Guide for jars on a 500 mm turntable. Two identical ones are fitted, 60 mm apart in height, so we need 600 a year.

Everything is measured from the table's axis, with 0° opposite the entry. Seven posts offer upright flats, 12 mm wide, 259.5 mm from the axis, at 0, 56, 124, 165.4, 194.6, 236 and 304°. Each flat has an M4 thread at the guide's mid-height, its mouth countersunk to 5.2 mm to clear the tapered heads' lower ends; the countersunk screws have 7.5 mm heads.

Jars of 50 to 100 mm diameter come in at 180°, between two posts whose facing sides are 115 mm apart. Inside, they rub along the guide as the disc turns, so nothing may catch a label or a lid. A full queue pushes outward with 40 N, possibly halfway between two posts. The disc must turn freely inside. Daily wiping with detergent.

An open ring of flat strip gives the jars one smooth wall. I cut it by laser from 2 mm stainless 304, 32 mm high, and roll it to 515 mm inside. Its outer face then meets the posts' flats, and it clears the disc by 7.5 mm all round.

Straight from the laser, the strip's edges would be square, and could snag a label or cut a hand that wipes them. So all of them, the ends' too, are deburred and rounded to 0.5 mm before rolling.

The widest gap between posts is 68°, a span of 289 mm. Treated as a straight, hinged beam, 40 N in the middle gives 2.9 N m and about 135 MPa, and the curve helps further. By the same sum, 1.5 mm strip would reach 240 MPa, beyond the yield of soft 304.

The ends stop 115 mm apart, level with the entry posts, so a 100 mm jar passes with 15 mm to spare.

The seven holes are drilled and countersunk from inside after rolling, in a jig, so that they stay round and meet the posts. The countersinks are 8.5 mm wide and set the heads 0.2 mm below the surface, clear of labels.

CAD program (CadQuery, mm):

```python
"""Rail."""

import math
import cadquery as cq

RAIL_ID, RAIL_T, RAIL_H = 515, 2, 32
RAIL_EDGE = 0.5  # radius on all the strip's edges, which spares labels and hands
RAIL_SINK, RAIL_HOLE = 8.5, 6  # countersink for DIN 965 M4, and the hole under it
ENTRY_W = 115  # between the rails' ends: passes a 110 mm container
POST_D = 20
POST_FLAT = 8
CORNER_POST_ANGLE = 56
POST_R = RAIL_ID / 2 + RAIL_T + POST_FLAT
ENTRY_POST_Y = (ENTRY_W + POST_D) / 2
ENTRY_POST_ANGLE = math.degrees(math.asin(ENTRY_POST_Y / POST_R))
RAIL_ARC = 360 - 2 * math.degrees(math.asin(ENTRY_W / RAIL_ID))
ENTRY_ANGLES = (180 + ENTRY_POST_ANGLE, 180 - ENTRY_POST_ANGLE)  # front, rear
POST_ANGLES = (CORNER_POST_ANGLE, 180 - CORNER_POST_ANGLE, 180 + CORNER_POST_ANGLE, 360 - CORNER_POST_ANGLE, 0, *ENTRY_ANGLES)

rail = (
    cq.Workplane("XZ")
    .moveTo((RAIL_ID + RAIL_T) / 2, 0)
    .rect(RAIL_T, RAIL_H)
    .revolve(RAIL_ARC, (0, 0, 0), (0, 1, 0))
    .edges()
    .fillet(RAIL_EDGE)
    .rotate((0, 0, 0), (0, 0, 1), -RAIL_ARC / 2)
)

# 90 degree countersink from the inside, open towards the rail's axis
screw_hole = (
    cq.Workplane("XZ", origin=(RAIL_ID / 2, 0, 0))
    .polyline([
        (-2 * RAIL_T, 0),
        (-2 * RAIL_T, RAIL_SINK / 2),
        (0, RAIL_SINK / 2),
        ((RAIL_SINK - RAIL_HOLE) / 2, RAIL_HOLE / 2),
        (2 * RAIL_T, RAIL_HOLE / 2),
        (2 * RAIL_T, 0),
    ])
    .close()
    .revolve(360, (0, 0, 0), (1, 0, 0))
)
for a in POST_ANGLES:
    rail = rail.cut(screw_hole.rotate((0, 0, 0), (0, 0, 1), a))

result = rail
```
